A small outer-rotor motor runs on two ball bearings, 12 × 21 × 5 mm, on a steel shaft of 12 mm. When the rotor is pressed on, the force passes along the shaft through the inner rings. Something must hold those rings apart, so that the force does not go through the balls.

What it has to do and fit:
- Keep the facing sides of the two inner rings 35 mm apart.
- Slide over the 12 mm shaft by hand.
- Touch only the inner rings, which measure 14.9 mm over their outside.
- Turn with the shaft at up to 3,000 rpm inside a fixed bore of 18.5 mm.
- Add little mass, as the motor is worn on the back.

The space is sealed and dry. Yearly need: 200.

This is a strut in pure compression, so a plain sleeve is enough. Its length is the size that matters: 35 mm, with both ends square, or the rings would be tilted when the stack is pressed together.

I turn and ream it from 6061 bar. The section is π × (7.25² - 6.05²) = 50 mm², so each 1,000 N of pressing force puts only 20 MPa on it. Aluminium carries that easily at a third of the weight of steel.

The bore is 12.1 mm. It slides over the shaft freely, and at 0.05 mm a side it still runs true enough not to shake at 3,000 rpm.

The outside is 14.5 mm. That covers most of the inner ring's face but stays 0.2 mm inside its edge all round, so the sleeve cannot touch the shields or the outer ring. It also clears the fixed bore by 2 mm.

CAD program (build123d, mm):

```python
"""Rotor tube."""

from build123d import *

ROTOR_BEARINGS = (-52, -12)


def chamfered(profile):
    """A turned profile (r, z) with its corners (r, z, chamfer) broken."""
    points = []
    for before, corner, after in zip(profile[-1:] + profile, profile, profile[1:] + profile[:1]):
        at = Vector(corner[:2])
        points += [at + (Vector(p[:2]) - at).normalized() * corner[2] for p in (before, after)] if len(corner) > 2 else [at]
    return [(p.X, p.Y) for p in points]


def section(profile):
    """The half section of a round piece about Z."""
    return Face(Wire.make_polygon([(r, 0, z) for r, z in chamfered(profile)]))


def ring_profile(bore, outside, z0, z1, chamfer=0):
    corners = [(bore, z0), (outside, z0), (outside, z1), (bore, z1)]
    return [(r, z, chamfer) if chamfer and r == outside else (r, z) for r, z in corners]


ROTOR_TUBE = ring_profile(6.05, 7.25, ROTOR_BEARINGS[0] + 5, ROTOR_BEARINGS[1])  # between the inner rings
profile = ROTOR_TUBE

with BuildPart() as piece:
    revolve(section(profile), Axis.Z)

result = piece.part
```
